We need the rear wall of a wooden table coffee mill, 10,000 a year. Take the vertical centre line of the box as datum.

- The two side walls are 10 mm thick, with outer faces 49 mm left and right of the centre. They will be cut to match whatever corner joint you choose.
- A top and a base board rest on the wall's edges, 84 mm apart, and are glued on. Each has a raised field that reaches 38.9 mm back from the centre; your inner face belongs at 39 mm.
- The body may reach 55 mm back from the centre.

The user steadies the box with one hand. When the mill jams, the box has to pass on 6.4 N m about its vertical axis. It lives in a kitchen with changing humidity, is wiped but not washed, and is gripped at the corners. The wood is on show.

The load is small, so the corner joint and the look decide this piece. It is oiled acacia, planed to 10 mm like the side walls, so that the ends close flush: 98 x 84 x 10 mm.

Each end has finger joints in 4 mm rows, 11 fingers and 10 notches, all 10 mm deep. Notches are 4.1 mm high and take 3.9 mm fingers, which leaves 0.1 mm for glue on each face. The 20 faces between fingers give about 1,850 mm² of glue at a corner, against 980 for a mitre. Even if one corner took the whole 6.4 N m as 130 N at 49 mm, the glue would see 0.07 MPa.

The grain runs along the fingers, since short grain would snap them off. Both ends are alike, so one cutter setting serves both. The outer corners are rounded to 6 mm for the hand, which leaves 4 mm of flat on each finger's end.

The part in CadQuery (millimetres):

```python
"""Back wall."""

import cadquery as cq

BOX, WALL, BOX_R = 98, 10, 6
FINGER = 4
ROWS = 21
GLUE = 0.1  # glue line
BACK_WALL = ROWS, range(1, ROWS, 2), range(1, ROWS, 2)


def wall(rows, left, right):
    """The outer face lies on y = 0, the upper edge on z = 0."""
    piece = (
        cq.Workplane("XY")
        .box(BOX, WALL, rows * FINGER, centered=(True, False, False))
        .translate((0, 0, -rows * FINGER))
        .faces("<Y")
        .edges("|Z")
        .fillet(BOX_R)
    )
    for x, notches in ((-BOX / 2, left), (BOX / 2, right)):
        cutters = (
            cq.Workplane("XY")
            .pushPoints([(x, WALL / 2, -(row + 0.5) * FINGER) for row in notches])
            .box(2 * WALL, WALL, FINGER + GLUE)
        )
        piece = piece.cut(cutters)
    return piece


result = wall(*BACK_WALL)
```
